Under a mower's deck a V-belt runs from the engine to a generator, right above the spinning cutter. It needs a cover against grass and stones.

Datum: engine shaft axis and the deck's flat underside; x runs to the rear, sizes in mm.
- Pulleys: 117 diameter at x 0; 78 at x 227, sliding 12 forward and 22 back. Their lower faces are 20 below the deck.
- Engine bolts: four heads, 18 across and 8 deep, at x ±72, y ±72.
- The cutter's 50 diameter hub passes down at x 0; the cutter is taken off before the cover.
- Rotating screw ends reach up to 33 below the deck.
- Threaded M6 points in the deck: x −60 and 268, y ±103.
- It comes off for every belt change, by hand, and is too large to tumble.
- 400 a year; welding time is scarce.

The floor has to fit between the pulleys, 20 mm down, and the screw ends at 33. I make a shallow tray from 1.5 mm DC01: its underside lies 24.5 mm down, which leaves 3 mm to the pulleys and 8.5 mm to the screws.

It is one blank, laser cut and folded. The four corners stay open, so no welding is needed.

The tray is 176 mm wide and starts at x −90, just enough to take in the engine's bolt heads. It ends at x 298, about 9 mm beyond the small pulley at full slide. A 56 mm hole gives the hub 3 mm all round.

Flanges 26 mm wide along both sides lie flat on the deck, each with two 6.6 mm holes for the M6 bolts.

Fitters handle it often, so the edges of its outline are broken by 0.3 mm before powder coating. So are both rims of the 56 mm hole, where fingers easily take hold: breaking the outline alone would leave them sharp.

The part in CadQuery (millimetres):

```python
"""Belt guard, drawn where it sits in the mower: the engine shaft's axis is at x = -156, y = 0, and the deck's underside at z = 147."""

import cadquery as cq

SIDES = (-1, 1)  # left, right
Z = cq.Vector(0, 0, 1)
CLEAR = {3: 3.4, 4: 4.5, 5: 5.5, 6: 6.6, 8: 9, 10: 11, 12: 13}  # clearance holes
EDGE_BREAK = 0.3  # on sheet that a hand meets and that is too large to tumble: brushed on by hand before coating
DECK_T = 3
TRAY_Z = 150
DECK_UNDER = TRAY_Z - DECK_T
ENGINE_X = -156
BELT_Z = 136
PULLEY_W = 18
PULLEY_Z = BELT_Z - PULLEY_W / 2
GUARD_T, GUARD_HALF, GUARD_FLANGE, GUARD_ENDS = 1.5, 88, 26, (-246, 142)
GUARD_Z = PULLEY_Z - 3 - GUARD_T
GUARD_HOLES = [(x, s * (GUARD_HALF + 15)) for x in (-216, 112) for s in SIDES]
BLADE_HUB_D = 50
SHEET_R = 2


def folded(points, t, r):
    """Section of folded sheet: one face runs through points, the metal lies to their left, r is the inside radius."""
    face = [cq.Vector(*p) for p in points]
    left = [Z.cross(b - a).normalized() for a, b in zip(face, face[1:])]
    pairs = list(zip([left[0], *left], [*left, left[-1]]))
    back = [p + (a + b) * (t / (1 + a.dot(b))) for p, (a, b) in zip(face, pairs)]
    section = cq.Sketch().polygon([*face, *back[::-1], face[0]])
    for p, q, (a, b) in list(zip(face, back, pairs))[1:-1]:
        outer, inner = (p, q) if a.cross(b).z > 0 else (q, p)
        for corner, radius in ((outer, r + t), (inner, r)):
            nearest = cq.selectors.NearestToPointSelector(corner.toTuple())
            section = section.reset().vertices(nearest).fillet(radius)
    return section.reset()


def belt_guard_blank():
    front, rear = GUARD_ENDS
    half = [(GUARD_HALF + GUARD_FLANGE, DECK_UNDER - GUARD_T), (GUARD_HALF, DECK_UNDER - GUARD_T), (GUARD_HALF, GUARD_Z)]
    wall = SHEET_R + GUARD_T + 1
    sides = (
        cq.Workplane("YZ", origin=(front + wall, 0, 0))
        .placeSketch(folded([(-y, z) for y, z in half] + half[::-1], GUARD_T, SHEET_R))
        .extrude(rear - front - 2 * wall)
    )
    ends = (
        cq.Workplane("XZ")
        .placeSketch(folded([(front, DECK_UNDER - 1), (front, GUARD_Z), (rear, GUARD_Z), (rear, DECK_UNDER - 1)], GUARD_T, SHEET_R))
        .extrude(GUARD_HALF - wall, both=True)
    )
    holes = (
        cq.Workplane("XY", origin=(0, 0, GUARD_Z))
        .moveTo(ENGINE_X, 0)
        .circle(BLADE_HUB_D / 2 + 3)
        .pushPoints(GUARD_HOLES)
        .circle(CLEAR[6] / 2)
        .extrude(TRAY_Z - GUARD_Z)
    )
    return sides.union(ends, clean=True).cut(holes)


blank = belt_guard_blank()
t = GUARD_T

# the sheet's cut faces are the flat ones with an edge as long as the sheet is thick
piece = (
    blank.faces("%PLANE")
    .filter(lambda face: any(abs(edge.Length() - t) < 0.001 for edge in face.Edges()))
    .edges()
    .filter(lambda edge: abs(edge.Length() - t) > 0.001)
    .chamfer(EDGE_BREAK)
)

result = (
    piece.edges("%CIRCLE")
    .filter(lambda edge: abs(edge.radius() - (BLADE_HUB_D / 2 + 3)) < 0.001)
    .chamfer(EDGE_BREAK)  # fingers take hold in the hub's hole; the bolt holes stay square
)
```
